Eight of these go into each welding positioner, 320 a year, as short pivots entered from outside. Each passes through a fixed 25.4 mm plate with a 40 mm bore, crosses a shimmed gap, 3.2 mm as drawn and 1 to 5 mm as welded, and carries a swivelling part, also bored 40 mm. That part is either a 19.05 mm plate with a roller turning close behind it, across a gap that varies in the same way, or a casting with a blind hole 24 mm deep. The fixed plate has two M8 threads, 29 mm either side of the bore's centre. The worst load is 75 kN across a plate's pivot, which only rocks by a fraction of a degree; one casting swings through 26 degrees, with 31.5 kN on each pin. The joint needs grease through an M10 nipple that can be reached from outside.

At a gap of 3.2 mm, plate, gap and swivelling plate add up to 47.65 mm, and a shank 47.5 mm long would fill the bore. But where the gap is only 1 mm they add up to 45.45 mm: that shank would then stand out by 2.05 mm, and strike the roller if that is only 1 mm away. So the shank is 45.4 mm long, and ends inside the swivelling plate even there. At 39.95 mm it slides into both bores.

At the widest gap the load, taken at the middle of the swivelling plate, acts about 14.5 mm from the fixed plate, so bending is 75,000 × 14.5 / 6,260 = 174 MPa. The shank then reaches 15 mm into that plate, and the bore pressure, less the pin's end chamfer, is 75,000 / (39.95 × 14) = 134 MPa. That calls for 42CrMo4.

The 76 mm head takes the two M8 screws, which stop the pin from turning or backing out. The nipple's thread is in the middle of the head. From there an 8.5 mm hole leads to a 4 mm outlet 38 mm below the head, at the middle of the swivelling plate. All of it is turned from bar and drilled.

CAD program (FreeCAD, mm):

```python
"""Pivot pin."""

import FreeCAD as App
import Part
from FreeCAD import Vector

PITCH = {5: 0.8, 6: 1, 8: 1.25, 10: 1.5, 12: 1.75, 16: 2, 20: 2.5}
CLEAR = {5: 5.5, 6: 6.6, 8: 9, 10: 11, 12: 13.5, 16: 17.5, 20: 22}
LEAD_IN = 1
GREASE_WAY = 10 - PITCH[10]
PIVOT_D, PIVOT_LONG, PIVOT_HEAD, PIVOT_HEAD_T, PIVOT_BOLT_R, PIVOT_GREASE = 40, 45.4, 76, 10, 29, 38  # at a gap of 1 the shank still ends inside the swivelling plate, clear of the roller

X, Z = Vector(1, 0, 0), Vector(0, 0, 1)


def profile(*corners):
    """A half section through corners (radius, z), to be revolved about z."""
    points = [Vector(r, 0, z) for r, z in corners]
    return Part.Face(Part.makePolygon(points + points[:1]))


PIVOT_OUTLET = Vector(PIVOT_D / 2, 0, -PIVOT_GREASE)


def make_pivot_pin():
    """A grease way leads from the nipple in its head to its journal."""
    shank_r, head_r = (PIVOT_D - 0.05) / 2, PIVOT_HEAD / 2
    section = profile(
        (0, -PIVOT_LONG),
        (shank_r - LEAD_IN, -PIVOT_LONG),
        (shank_r, -PIVOT_LONG + LEAD_IN),
        (shank_r, 0),
        (head_r - LEAD_IN, 0),
        (head_r, LEAD_IN),
        (head_r, PIVOT_HEAD_T - LEAD_IN),
        (head_r - LEAD_IN, PIVOT_HEAD_T),
        (0, PIVOT_HEAD_T),
    )
    pin = section.revolve(Vector(0, 0, 0), Z, 360)
    for y in (PIVOT_BOLT_R, -PIVOT_BOLT_R):
        pin = pin.cut(Part.makeCylinder(CLEAR[8] / 2, PIVOT_HEAD_T + 2, Vector(0, y, -1)))
    top = Vector(0, 0, PIVOT_HEAD_T)
    pin = pin.cut(Part.makeCylinder(10 / 2, 14, top, -Z))
    pin = pin.cut(Part.makeCylinder(GREASE_WAY / 2, PIVOT_HEAD_T + PIVOT_GREASE + 3, top, -Z))
    pin = pin.cut(Part.makeCylinder(2, PIVOT_D / 2, PIVOT_OUTLET, -X))
    return pin.removeSplitter()


result = make_pivot_pin()
Part.show(result)
```
